- Carries the drive idler of a small turntable; a spring pulls it into drive and a cam pushes it out.
- Datum: idler pin axis; x toward the knee pin; angles anticlockwise from above; z from the top of the lift link, on which this part swings.
- Idler pin: Ø4, upward; the idler's hub rests at z 6.6. Knee pin: Ø4, downward, at x 28. Both are fixed in this part.
- Spring: 0.3 mm wire, pulls 0.63 N at 50°, on a line through the idler axis at z 1.6. Its coils start 8 mm out.
- Cam: axis at (45.9, −26.4); drum radius 17, up to z 4.9. At each speed a V recess, 4 to 3.1 deep, faces this part at 77° from the cam's axis, and must not be touched. Otherwise the drum pushes outward with about 0.6 N.
- Motor: Ø30, centred 21.8 mm away at 115°, up to z 3.1.
- Ceiling: z 6.1, with a Ø15 hole round the idler pin.
- Travel: the heights of cam, motor and ceiling hold at 33 rpm. The lift link carries this part 3.5 mm lower at 45 and 7 mm lower at 78, and up to 1.6 mm higher between speeds.
- 50,000 a year.

This is a flat lever with three jobs, and its loads are below 1 N, so stiffness and sliding matter more than strength. I mould it in acetal, 3 mm thick, because its tail rubs on the cam's drum.

- The main bar, 7.6 mm wide, joins the two pins. Their bores are 3.95 mm, so the knurled 4 mm pins press in.
- Round the idler pin a boss rises 3.5 mm to the hub's seat. It lengthens the pin's grip to 6.5 mm, and it clears the hole in the ceiling.
- From the knee a 4 mm arm runs to an elbow 23.5 mm from the cam's axis, outside the drum. There it turns straight in toward the axis and narrows to 3 mm. Its round tip reaches a radius of 14.9 mm, inside the recess but short of its floor, so at each speed the spring loads the idler and not the cam.
- The spring's eye, a 1.5 mm hole, sits 6 mm from the idler axis on the line of pull, so seen from above the spring does not turn the link about the idler pin. It does twist the main bar, since the idler's tyre runs 17 mm higher: by about 8 N·mm, or a quarter of a degree, which is little for a rubber tread 1 mm wide. The arm is only 2.2 mm thick there, to suit the spring's loop.

CAD program (CadQuery, mm):

```python
"""Idler link, drawn where it stands in the turntable.

The idler pin's axis is at (34.8, 6), the knee pin lies from it at 150 degrees, and the brief's z 0 is at -19.1.
"""

from math import atan2, cos, degrees, hypot, radians, sin, tan
import cadquery as cq


def polar(r, angle, about=(0, 0)):
    return (about[0] + r * cos(radians(angle)), about[1] + r * sin(radians(angle)))


PLATTER_AT = (66, -12)
RIM_R = 57
IDLER_R, IDLER_WAY, WEDGE = 21, 150, 115
IDLER_AT = polar(RIM_R - IDLER_R, IDLER_WAY, PLATTER_AT)
KNEE_AT, POST_AT = polar(28, IDLER_WAY, IDLER_AT), polar(46, IDLER_WAY + WEDGE - 180, IDLER_AT)
PIN_D = 4
LINK_T = 3
LINK_W = 7.6
IDLER_LINK_Z = -19
IDLER_SEAT = -12.5
PULL_WAY = 200
PULL_START = 8
PULL_Z = IDLER_LINK_Z + LINK_T / 2
CAM_AT = polar(30.5, 180, POST_AT)
DRUM_R = 17
TAIL_REACH = 16.4
TAIL_WAY = 227
TAIL_R = 1.5


def post(spot, d, z0, z1, taper=1):
    """Round post from z0 up to z1, d across at z1 and wider toward z0."""
    root = d + 2 * (z1 - z0) * tan(radians(taper))
    return cq.Workplane(obj=cq.Solid.makeCone(root / 2, d / 2, z1 - z0, cq.Vector(*spot, z0)))


def bore(spots, d, z0, z1):
    return cq.Workplane("XY", origin=(0, 0, z0)).pushPoints(spots).circle(d / 2).extrude(z1 - z0)


def bar(a, b, w, z0, z1):
    """A round-ended bar from point a to point b."""
    dx, dy = b[0] - a[0], b[1] - a[1]
    return (
        cq.Workplane("XY", origin=((a[0] + b[0]) / 2, (a[1] + b[1]) / 2, z0))
        .slot2D(hypot(dx, dy) + w, w, degrees(atan2(dy, dx)))
        .extrude(z1 - z0)
    )


low, high = IDLER_LINK_Z, IDLER_LINK_Z + LINK_T
elbow, tail = polar(DRUM_R + 6.5, TAIL_WAY, CAM_AT), polar(TAIL_REACH, TAIL_WAY, CAM_AT)
eye = polar(PULL_START - 2, PULL_WAY, IDLER_AT)

link = (
    bar(IDLER_AT, KNEE_AT, LINK_W, low, high)
    .union(bar(KNEE_AT, elbow, 4, low, high))
    .union(bar(elbow, tail, 2 * TAIL_R, low, high))
    .union(bar(IDLER_AT, eye, 4, PULL_Z - 0.7, high))
    .union(post(IDLER_AT, PIN_D + 3.2, high, IDLER_SEAT))
    .cut(bore([IDLER_AT, KNEE_AT], PIN_D - 0.05, low, IDLER_SEAT))
    .cut(bore([eye], 1.5, low, high))
)

result = link
```
